Twenty-eight of these a year drive small robots over tables and along a kerbed track.

- Shaft: 2 mm diameter, 3.2 mm long from the gearmotor's face, with two flats 1.5 mm apart over its last 2.2 mm. The wheel is fixed on it for good.
- Tyre: a rubber ring, 9.5 mm inside and 1 mm thick, held by its own stretch. The rolling diameter must be 12 mm.
- Along the shaft, a housing wall ends 0.6 mm from the gearmotor's face. Nothing may stand beyond the shaft's tip, where kerbs pass.
- Torque is at most 1.5 mN·m at work and 2.45 mN·m stalled. The tyre carries about 0.2 N.
- Use is dry and indoors.

The loads are tiny, so the shape follows from the ring and the shaft. PA12 is powder printed lying flat, which keeps rim and bore round.

The tyre's groove is 10.1 mm across at its bottom and stretches the 9.5 mm ring by 6%, which holds it without glue. The hub is 11.2 mm across, so the groove takes just over half the cord and the rubber stands 0.4 mm proud.

A width of 2.2 mm matches the shaft's flats. With the outer face flush with the shaft's tip, 0.4 mm stays free to the housing wall.

The bore copies the shaft with 0.1 mm added for glue, and its two flats carry the torque. At stall their edges see about 2.45 ÷ 1.3 = 1.9 N. A 0.3 mm chamfer on the inner side leads the shaft in. The outer face has a shallow dish.

CAD program (FreeCAD, mm):

```python
"""Wheel. z along the axle, outward, from the middle of the tyre."""

import FreeCAD as App
import Part
from FreeCAD import Vector

WHEEL_W = 2.2
TYRE_CORD, HUB_D, TYRE_SEAT_D = 1, 11.2, 10.1
DISH_D, DISH_HUB_D, DISH_DEPTH = 9, 4, 0.3
SHAFT_D = 2
SHAFT_FLATS = 1.5
SHAFT_PLAY = 0.1  # glue gap in the sintered hub
LEAD_IN = 0.3

wheel = Part.makeCylinder(HUB_D / 2, WHEEL_W, Vector(0, 0, -WHEEL_W / 2))
wheel = wheel.cut(Part.makeTorus((TYRE_SEAT_D + TYRE_CORD) / 2, TYRE_CORD / 2))

dish_base = Vector(0, 0, WHEEL_W / 2 - DISH_DEPTH)
dish = Part.makeCylinder(DISH_D / 2, WHEEL_W, dish_base)
dish = dish.cut(Part.makeCylinder(DISH_HUB_D / 2, WHEEL_W, dish_base))
wheel = wheel.cut(dish)

# Bore with two flats, which carry the torque, and its lead-in
bore = Part.makeCylinder((SHAFT_D + SHAFT_PLAY) / 2, 2 * WHEEL_W, Vector(0, 0, -WHEEL_W))
flats_w = SHAFT_FLATS + SHAFT_PLAY
bore = bore.common(
    Part.makeBox(flats_w, 2 * SHAFT_D, 2 * WHEEL_W, Vector(-flats_w / 2, -SHAFT_D, -WHEEL_W))
)
wheel = wheel.cut(bore).Solids[0]
lead_in_edges = [
    e for e in wheel.Edges
    if abs(e.CenterOfMass.z + WHEEL_W / 2) < 1e-4 and e.Length < HUB_D
]
wheel = wheel.makeChamfer(LEAD_IN, lead_in_edges)

result = wheel
Part.show(result)
```
